An equipment housing on a research vehicle needs a hoop on each side, in an upright plane, that takes knocks and carries a screen between the two.

Datum: the top of the rear foot plate, which lies level. All points are ahead / up, in mm. The front foot plate stands upright, its front face at 359 / -33.

The housing's outline to clear runs 54 / -10, 0 / 138, 44 / 283, 233 / 283, 358 / 131, 358 / -10. Its back panel adds 3 mm behind.

The screen's tray lies across the front of both hoops, leaning back 40 degrees from upright, with a tab against the outer side of each. It needs two M4 cross screws in each hoop, on a line that starts at 238 / 306 and falls forward, 80 and 205 mm down it.

Someone may pull sideways on the top with 200 N. Outdoors, 200 a year.

A hoop that rounds the housing in one plane is a bent tube. I take S235, 20 mm across with a 2 mm wall, which welds to its foot plates.

If the front leg took the whole 200 N, 339 mm above its foot, that would be 68 N m. The section modulus is 464 mm³, so 146 MPa, below the steel's 235.

From the front foot the tube runs forward and up, then back along the screen's 50 degree slope. It passes level over the roof with 13 mm of air and goes down behind the housing to the rear foot. All four bends have a 35 mm radius on the centre line, so one bending die makes them.

The 4.5 mm screw holes are drilled across the finished slope in a jig, so bending errors do not shift them. Both ends are bent with 12 mm to spare and milled flat, one upright and one level, to sit on their plates.

The part in OpenSCAD (millimetres):

```openscad
// Guard tube. X is ahead and Z up; the brief's datum lies at x = 10, z = 315, and the hoop's plane at y = 0.

$fn = 96;
eps = 0.1;

CLEAR_4 = 4.5;
DECK_Z = 286;
RAIL_H = 15;
RAIL_TOP = DECK_Z + RAIL_H;
FOOT_T = 8;
BASE_Z = RAIL_TOP + FOOT_T;
BASE_T = 3;
BASE_TOP = BASE_Z + BASE_T;
KIT_T = 2;
KIT_FRONT = 368;
BASE_FRONT = KIT_FRONT - KIT_T;
TUBE_D = 20;
TUBE_WALL = 2;
TUBE_BEND = 35;
TUBE_TOP = 621;
SCREEN_SLOPE = 50;
TUBE_BROW_X = 248;
TUBE_KNEE_Z = 369;
TUBE_PLATE_T = 3;
TUBE_FRONT_Z = 282;
TUBE_REAR_X = 10;
TUBE_PATH = [
    [BASE_FRONT + TUBE_PLATE_T, TUBE_FRONT_Z],
    [TUBE_BROW_X + (TUBE_TOP - TUBE_KNEE_Z) / tan(SCREEN_SLOPE), TUBE_KNEE_Z],
    [TUBE_BROW_X, TUBE_TOP],
    [44, TUBE_TOP],
    [-16, 432],
    [TUBE_REAR_X, BASE_TOP + TUBE_PLATE_T]
];
TUBE_SPARE = 12;
TUBE_SCREWS = [80, 205];
BEND_STEP = 3;  // degrees of bend per facet

// Direction of travel from a to b in the XZ plane, 0 to 360 degrees.
function heading(a, b) = (atan2(b[1] - a[1], b[0] - a[0]) + 360) % 360;
function along(h) = [cos(h), sin(h)];
function outward(h) = [sin(h), -cos(h)];

// Stations [point, heading] round the left-hand bend at corner b.
function bend(a, b, c) =
    let (h0 = heading(a, b), h1 = heading(b, c),
         centre = b - along(h0) * TUBE_BEND * tan((h1 - h0) / 2) - outward(h0) * TUBE_BEND,
         n = ceil((h1 - h0) / BEND_STEP))
    [for (i = [0:n])
        let (h = h0 + (h1 - h0) * i / n)
        [centre + outward(h) * TUBE_BEND, h]];

// The guard tube's centre line, with so much to spare at both ends.
function tube_line(spare) =
    let (p = TUBE_PATH, last = len(p) - 1,
         h0 = heading(p[0], p[1]), h1 = heading(p[last - 1], p[last]))
    concat(
        [[p[0] - along(h0) * spare, h0]],
        [for (i = [1:last - 1]) each bend(p[i - 1], p[i], p[i + 1])],
        [[p[last] + along(h1) * spare, h1]]
    );

// A solid round bar along the centre line.
module bar(r, spare) {
    line = tube_line(spare);
    n = $fn;
    end = (len(line) - 1) * n;
    points = [
        for (s = line, j = [0:n - 1])
            let (a = 360 * j / n, p = s[0] + outward(s[1]) * r * cos(a))
            [p[0], r * sin(a), p[1]]
    ];
    sides = [
        for (i = [0:len(line) - 2], j = [0:n - 1])
            let (k = (j + 1) % n,
                 a = i * n + j, b = a + n,
                 c = (i + 1) * n + k, d = i * n + k)
            each [[a, b, c], [a, c, d]]
    ];
    caps = [
        for (j = [1:n - 2])
            each [[0, j, j + 1], [end, end + j + 1, end + j]]
    ];
    polyhedron(points = points, faces = concat(sides, caps), convexity = 6);
}

module tube() {
    front = TUBE_PATH[0];
    rear = TUBE_PATH[len(TUBE_PATH) - 1];

    difference() {
        bar(TUBE_D / 2, TUBE_SPARE);
        bar(TUBE_D / 2 - TUBE_WALL, TUBE_SPARE + eps);

        // Ends trimmed flush with their plates
        translate([front[0] - 30, -15, front[1] - 30])
            cube([30, 30, 60]);
        translate([rear[0] - 30, -15, rear[1] - 30])
            cube([60, 30, 30]);

        // Screw holes down the screen
        for (u = TUBE_SCREWS)
            translate([TUBE_BROW_X + u * cos(SCREEN_SLOPE), -15, TUBE_TOP - u * sin(SCREEN_SLOPE)])
                rotate([-90, 0, 0])
                    cylinder(d = CLEAR_4, h = 30);
    }
}

tube();
```
